The hose of a pool cleaner turns on a flanged pipe, and the flange needs a sliding part on each face. Both places should take the same part.

Distances are from the flange's lower rim edge. The flange is 57.6 mm across and 3 mm thick at the rim; each face rises toward the middle at 3 degrees. A 46 mm shoulder stands on both sides to centre you. Below, a fixed ASA face lies at -2 mm, from 53.8 to 58.4 mm in diameter. Above, a fixed PP face lies at 5.5 mm, from 47.2 to 51.6 mm. We want 0.5 mm of total end play. The surrounding nut leaves 59 mm.

The hose pulls with 60 N about six times a second and turns slowly. The only lubricant is chlorinated pool water with some silt. The owner can replace the part. Need: 60,000 a year.

Sliding wet against ASA and PP calls for a different, low-wear plastic, so the washer is acetal. Chlorine ages acetal, but here it is only pressed, never stretched, and it can be replaced.

The fixed faces are 7.5 mm apart. Less the flange and the play, that leaves 4 mm, or 2 mm for each washer. One side is hollowed at 3 degrees to lie flat on the flange. The other is flat and does the sliding. It reaches from 47.2 to 57.7 mm across, so it meets both fixed faces, and one moulding serves above and below.

Either contact is about 341 mm², so 60 N gives 0.18 MPa. The bore is 46.6 mm, with 0.3 mm a side round the shoulder.

The part in build123d (millimetres):

```python
"""Thrust washer, as it lies below the flange: z = 0 is its flat face, 2 mm under the flange's lower rim edge. Above the flange it is turned over."""

import math
from build123d import *

PIPE_FLANGE_R = 28.8
THRUST_CONE = math.tan(math.radians(3))  # draft of the flange's faces
WASHER_BORE_R = 23.3
WASHER_T = 2


def section(points, base=0):
    """Half section of a round piece from (radius, station) corners; the piece's origin lies at station base."""
    with BuildSketch(Plane.XZ) as half:
        with BuildLine():
            Polyline([(r, s - base) for r, s in points], close=True)
        make_face()
    return half.sketch


def thrust_cone(r):
    """How far each face of the pipe's flange stands out at that radius, over its rim."""
    return (PIPE_FLANGE_R - r) * THRUST_CONE


# its flat face runs on the fixed ASA face below or the fixed PP face above, its hollow one lies on the pipe's flange
with BuildPart() as washer:
    revolve(section([(WASHER_BORE_R, 0.3), (WASHER_BORE_R + 0.3, 0), (PIPE_FLANGE_R + 0.05, 0), (PIPE_FLANGE_R, WASHER_T),
                     (WASHER_BORE_R + 0.3, WASHER_T - thrust_cone(WASHER_BORE_R + 0.3)), (WASHER_BORE_R + 0.05, WASHER_T - 0.6)]), Axis.Z)

result = washer.part
```
